A 30 mm guide shaft must be carried at its end, above a beam. You are designing the lower half of that seat; a separate cap closes it from above with two M6 screws, 44 mm apart across the shaft.

Measure from the shaft's axis. The beam's vertical face is at the shaft's end. Its top edge is 42 mm below the axis and its bottom edge 122 mm below. It has two horizontal slots for M8 slot nuts, at 62 and 102 mm below. The shaft stops 2 mm short of the beam's face.

In work the support carries about 200 N downward. A carriage crash adds a shock of up to 400 N, up or down. The shaft is lowered in from above together with the carriage. Greenhouse air. Yearly need: 48.

The shaft sits above the beam while its fixings lie below, so the support is an upright plate with half a bore in its top edge. I mill it from 6061 as one outline, 20 mm thick. That thickness gives the shaft 18 mm of seat.

Two 9 mm holes at 62 and 102 mm below the axis take M8 screws into both slots. With 40 mm between them they also keep the support upright.

The head is 60 mm wide, to hold the cap's M6 threads at 22 mm either side; the foot narrows to 44 mm. The threads are 17 mm deep. The top face stops 0.5 mm below the axis, so a matching cap leaves a gap and the screws squeeze the shaft instead of closing metal on metal.

The part in build123d (millimetres):

```python
"""Shaft support."""

from dataclasses import dataclass
from functools import cache
from build123d import *

P = 40  # aluminium profile, slot 8
END_BEAM_Z = 1900
HEAD_SINK = 18.2
PITCH = {4: 0.7, 5: 0.8, 6: 1, 8: 1.25, 10: 1.5}
SHAFT_D = 30
SHAFT_Z = 1982
SUPPORT_T = 20
SUPPORT_W = 60
CAP_GAP = 1
CAP_SCREWS = 44
X, Y, Z = Vector(1, 0, 0), Vector(0, 1, 0), Vector(0, 0, 1)
CUT = Mode.SUBTRACT


def at(point, z=Z, x=None):
    """A place with its origin at point and its z and x axes as given."""
    return Location(Plane(Vector(point), x_dir=x or (Y if abs(z.X) > 0.9 else X), z_dir=z))


def outline(corners):
    """A polygon; a third number rounds that corner."""
    with BuildSketch(mode=Mode.PRIVATE) as sketch:
        with BuildLine():
            Polyline(*[c[:2] for c in corners], close=True)
        make_face()
        for x, y, r in (c for c in corners if len(c) > 2):
            fillet(sketch.vertices().sort_by_distance((x, y, 0))[0], r)
    face = sketch.face()
    return face if face.normal_at().Z > 0 else -face


def turned(points):
    """A solid of revolution about z, from (radius, z) points."""
    with BuildPart(mode=Mode.PRIVATE) as part:
        revolve(Plane.XZ * outline(points), axis=Axis.Z)
    return part.part


@dataclass(frozen=True)
class Bore:
    """A hole drilled in a jig: plain, sunk, tapped or reamed."""
    start: tuple
    along: tuple
    d: float
    depth: float
    kind: str = "plain"

    @property
    def pilot(self):
        return round(self.d - PITCH[self.d] + 0.01, 1)

    @property
    def pilot_depth(self):
        return self.depth + 5 * PITCH[self.d]


@cache
def drilled_room(d, depth, kind):
    """What a bore takes away, along z."""
    r = d / 2
    if kind == "sunk":
        return turned([(0, 0), (HEAD_SINK / 2, 0), (r, HEAD_SINK / 2 - r), (r, depth), (0, depth)])
    if kind != "tap":
        return turned([(0, 0), (r, 0), (r, depth), (0, depth)])
    bore = Bore((0, 0, 0), (0, 0, 1), d, depth, kind)
    pilot, end = bore.pilot / 2, bore.pilot_depth
    return turned([(0, 0), (r, 0), (r, depth), (pilot, depth), (pilot, end - 0.6 * pilot), (0, end)])


def bored(part, bores):
    with BuildPart(mode=Mode.PRIVATE) as result:
        add(part)
        if bores:
            add([at(b.start, Vector(b.along)) * drilled_room(b.d, b.depth, b.kind) for b in bores], mode=CUT)
    return result.part


SUPPORT_SCREWS = [END_BEAM_Z + s * P / 2 - SHAFT_Z for s in (-1, 1)]
SUPPORT_BORES = [Bore((s * CAP_SCREWS / 2, -CAP_GAP / 2, SUPPORT_T / 2), (0, -1, 0), 6, 17, "tap") for s in (-1, 1)]


def support_face():
    """The lower half of a split shaft seat; the shaft's axis is the origin."""
    foot = SUPPORT_SCREWS[0] - 16
    with BuildSketch(mode=Mode.PRIVATE) as sketch:
        add(outline([(-22, foot, 5), (22, foot, 5), (SUPPORT_W / 2, -35, 10), (SUPPORT_W / 2, -CAP_GAP / 2, 2), (-SUPPORT_W / 2, -CAP_GAP / 2, 2), (-SUPPORT_W / 2, -35, 10)]))
        Circle(SHAFT_D / 2, mode=CUT)
        with Locations(*[(0, y) for y in SUPPORT_SCREWS]):
            Circle(4.5, mode=CUT)
    return sketch.face()


with BuildPart() as part:
    extrude(support_face(), amount=SUPPORT_T)

result = bored(part.part, SUPPORT_BORES)
```
